This link hangs from a robot's elbow drive and holds the drive that twists the forearm. Datum: where the elbow axis Y (rearward) meets the forearm's axis Z (up).

- Elbow output: face at y -38, facing forward; 22 mm spigot, ten M3 threads on a 39 mm circle, a 3.5 mm dowel.
- Twist drive: its 70 mm flange bears upward at z -94; its 55 mm housing rises to z -54. Six M3 screws on a 62 mm circle.
- The upper arm's shell turns about Y with a radius of 44 mm, between y ±37.4.
- Covers: six M3 screws on a 62 mm circle round Y in front; two at x ±10, z -81 on a face at y 41. They leave 36 mm round the elbow axis, and 46 mm round Z at the twist drive's seat; above it, in front, this widens to 50 mm at z -60.
- A 4 mm cable passes from the front of the elbow output to the twist drive's top.
- Load: 70 N m about Y, 40 about X, and 30 about Z from the twist drive.
- 200 a year.

The elbow output can be reached only from the front, so a single strap hangs from it and ends in a ring round the twist drive. It is milled from 7075-T6.

The load about X bends this strap flatwise. At the elbow it is 7 mm thick, enough for the output's screws. Below the turning shell there is room behind it, so it thickens to a saddle that wraps the drive's housing, with at least 13 mm of metal at the middle. The saddle's top is peaked and stays 47 mm from the elbow axis, 3 mm clear of the shell.

The ring is 17 mm high. It reaches 41 mm to front and back, where the rear cover's screws find their threads, and its corners stay within the covers' 46 mm.

A 7 mm hole at z -52 takes the cable back through the strap to the twist drive.

The model, in build123d:

```python
"""Elbow yoke. Hangs on the elbow output and holds the forearm twist drive; below the elbow its strap thickens to a saddle round the drive."""

import math
from types import SimpleNamespace
from build123d import *

FOREARM_TWIST = 124
PITCH = {2: 0.4, 2.5: 0.45, 3: 0.5, 4: 0.7, 5: 0.8, 6: 1, 8: 1.25}
CLEAR = {2: 2.4, 2.5: 2.9, 3: 3.4, 4: 4.5, 5: 5.5, 6: 6.6}
CAP_HEAD = {2.5: (4.5, 2), 3: (5.5, 2.5), 4: (7, 3), 5: (8.5, 4), 6: (10, 5)}  # ISO 4762: across, key
LEAD_IN = 0.5
CODE_DISC = 1.5
TEN = (30, 60, 90, 120, 150, 210, 240, 270, 300, 330)


def drive_size(name, **v):
    """Depths count from the output face back to the lid."""
    m = SimpleNamespace(**{"name": name, "gears": name, **v})
    m.seat = m.gear + m.flange  # where the housing bears on its link
    m.hold_z = m.seat - 1 - m.hold  # heads of the two screws that keep a drive together on the bench
    m.teeth_z = m.gear - 2 - m.race
    m.nose_z = m.teeth_z - 0.5 - m.nose_ball[1]  # the shaft's nose runs in a bearing in the output's hub
    m.tip_z = m.nose_z - 0.5 - m.nose_seal[2]  # and beyond it in a lip seal, so that its bore is shut off from the grease
    m.stator_z = m.gear + 2
    m.floor = m.stator_z + m.stator[2] + 1
    m.back = m.floor + 5
    m.flats_z = m.back + 1.35  # the brake's hub stands on the shoulders of two flats
    m.disc_z = m.back + m.brake[1] + 0.7  # the motor's code disc runs clear of the brake
    m.board_z = m.disc_z + CODE_DISC + 1.3  # a chip of 0.9, and 0.4 of air
    m.end = m.board_z + m.lid
    m.flats = m.shaft[0] - 1.2
    return m


S = drive_size("S", d=70, can=55, circle=62, out=48, out_circle=39, spigot=22, screw=3, race=8, gear=34, flange=6, face=38, stator=(50, 30, 19), shaft=(15, 11, 18, 16.5), ball=21, nose_ball=(21, 4), seal=(18, 24, 3), nose_seal=(13, 19, 3), boss=(32, 3.5),
               tube=(10, 8), brake=(36, 7), posts=43, board=50, plug=18, rim_plug=-19, window=18, leads=(1.8, 8.8), code=(29, 11.2), pad=(36, 140), lid=8.5, lid_screw=20, outputs=TEN,
               hold=35, mount=45, ratio=100, rated=42, peak=70, speed=300, reducer="strain wave reducer size 17, 100:1, cup 26.5 long, with sealed crossed roller bearing", motor="frameless motor 50 x 19, 48 V, 0.54 N m, 0.95 N m at 15 A, with phase pins and thermistor", bearing="6702", brake_nm=0.6,
               grams=dict(outer=100, inner=110, ring=160, flex=35, wave=55, stator=105, rotor=30, brake=55, disc=6, code=4, pad=1))
SF = drive_size(**{**vars(S), "gears": "SF", "gear": 24, "boss": (32, 0), "face": 34, "hold": 25, "mount": 35, "rated": 27, "peak": 37, "reducer": S.reducer.replace("cup 26.5 long", "ultra-flat"),
                   "grams": {**S.grams, "inner": 90, "ring": 120, "flex": 18}})
MOUNT_ANGLES = (45, 90, 135, 225, 270, 315)
DOWEL = 3.5
CHEEK = {"L": 10, "M": 9, "S": 7}  # thickness of a plate on an output
Y = Vector(0, 1, 0)
Z = Vector(0, 0, 1)
CUT = Mode.SUBTRACT


def frame(origin, z, x=None):
    return Plane(origin=origin, x_dir=x, z_dir=z).location


def side_view(x):
    """Sketch plane at x: (y, z), extruding toward +X."""
    return Plane.YZ.offset(x)


def front_view(y):
    """Sketch plane at y: (x, z), extruding toward the front."""
    return Plane.XZ.offset(-y)


def both_sides(corners):
    return [*corners, *[(-c[0], *c[1:]) for c in corners[::-1]]]


def polar(d, angles):
    return [(d / 2 * math.cos(math.radians(a)), d / 2 * math.sin(math.radians(a))) for a in angles]


def outline(*corners):
    """A polygon of corners (u, v) or (u, v, radius)."""
    area = sum(a[0] * b[1] - b[0] * a[1] for a, b in zip(corners, corners[1:] + corners[:1]))
    with BuildSketch() as sketch:
        Polygon(*[c[:2] for c in corners][::1 if area > 0 else -1], align=None)
        for c in corners:
            if len(c) > 2:
                fillet(sketch.vertices().sort_by_distance((*c[:2], 0))[0], c[2])
    return sketch.sketch


def eye(centre, radius, *corners):
    """A disc with a lug: tangents run from it to the first and last of the corners, which go anticlockwise."""
    def touch(p, way):
        u, v = p[0] - centre[0], p[1] - centre[1]
        a = math.atan2(v, u) + way * math.acos(radius / math.hypot(u, v))
        return centre[0] + radius * math.cos(a), centre[1] + radius * math.sin(a)
    lug = outline(centre, touch(corners[0], -1), *corners, touch(corners[-1], 1))
    with BuildSketch() as sketch:
        add(lug)
        with Locations(centre):
            Circle(radius)
    return sketch.sketch


def turned(*profile, at=Location(), mode=Mode.ADD):
    """Revolves corners (diameter, z) about the z axis of at."""
    face = Face(Wire.make_polygon([(d / 2, 0, z) for d, z in profile]))
    add(at * Solid.revolve(face, 360, Axis.Z), mode=mode)


def rounds(points, d, z0, z1, at=Location(), mode=Mode.ADD):
    """Pins or bosses from z0 to z1 at points (x, y) of a frame or plane."""
    add([at * Solid.make_cylinder(d / 2, z1 - z0, Plane((x, y, z0))) for x, y in points], mode=mode)


def holes(points, d, z0, z1, at=Location()):
    rounds(points, d, z0, z1, at, CUT)


def tapped(points, d, z0, depth, at=Location()):
    """Threads from z0 inward; the core drill goes four pitches deeper."""
    holes(points, d, z0, z0 + depth, at)
    holes(points, d - PITCH[d], z0, z0 + depth + 4 * PITCH[d], at)


def seat_for(m, at, thick, deep=None):
    """The bore that takes a drive's housing, with its lead-in and six tapped holes."""
    turned((0, m.seat), (m.can + 2 * LEAD_IN, m.seat), (m.can, m.seat + LEAD_IN), (m.can, m.seat + (deep or thick)), (0, m.seat + (deep or thick)), at=at, mode=CUT)
    tapped(polar(m.circle, MOUNT_ANGLES), m.screw, m.seat, thick, at)


def output_for(m, at, deep=None, sunk=0, thick=None):
    """The pilot bore, dowel hole and screw holes of a plate on a drive's output; sunk: the grip under counterbored heads."""
    thick = thick or CHEEK[m.name] + 2 * bool(sunk)
    turned((0, 0), (m.spigot + 2 * LEAD_IN, 0), (m.spigot, -LEAD_IN), (m.spigot, -(deep or thick)), (0, -(deep or thick)), at=at, mode=CUT)
    holes(polar(m.out_circle, m.outputs), CLEAR[m.screw], -thick, 0, at)
    holes(polar(m.out_circle, [180]), DOWEL + 0.1, -4, 0, at)
    if sunk:
        holes(polar(m.out_circle, m.outputs), CAP_HEAD[m.screw][0] + 0.5, -thick, -sunk, at)


ELBOW_OUT, FOREARM_TWIST_SEAT = frame((0, -S.face, 0), Y, -Z), frame((0, 0, -FOREARM_TWIST), Z, Y)
ELBOW_CAP_SCREWS, ELBOW_Y = polar(62, range(0, 360, 60)), S.face + CHEEK["S"]
ELBOW_RING, ELBOW_BACK_SCREWS = 41, [(x, -81) for x in (-10, 10)]  # the yoke's reach to front and back at the twist drive's seat

z, saddle = SF.seat - FOREARM_TWIST, -47
with BuildPart() as yoke:
    extrude(front_view(-S.face) * eye((0, 0), 35, *both_sides([(-28, -44, 10), (-18, -56, 8), (-18, z + 10)])), CHEEK["S"])
    extrude(side_view(0) * outline((-ELBOW_Y, -60), (-ELBOW_RING, -76, 20), (-ELBOW_RING, z), (-ELBOW_Y, z)), 20, both=True, mode=CUT)
    extrude(front_view(-S.face) * outline(*both_sides([(18, z), (18, saddle - 5), (5, saddle)])), -15)
    for way in (1, -1):
        extrude(Plane.XY.offset(z) * eye((0, 0), S.d / 2, (-18 * way, -ELBOW_RING * way), (18 * way, -ELBOW_RING * way)), 17)
    output_for(S, ELBOW_OUT)
    seat_for(SF, FOREARM_TWIST_SEAT, 10, saddle - z)
    holes(ELBOW_CAP_SCREWS, 3, S.face, ELBOW_Y, front_view(0))
    holes([(0, -52)], 7, 0, ELBOW_Y, front_view(0))  # cable way
    tapped(ELBOW_BACK_SCREWS, 3, -ELBOW_RING, 7, front_view(0))

result = yoke.part
```
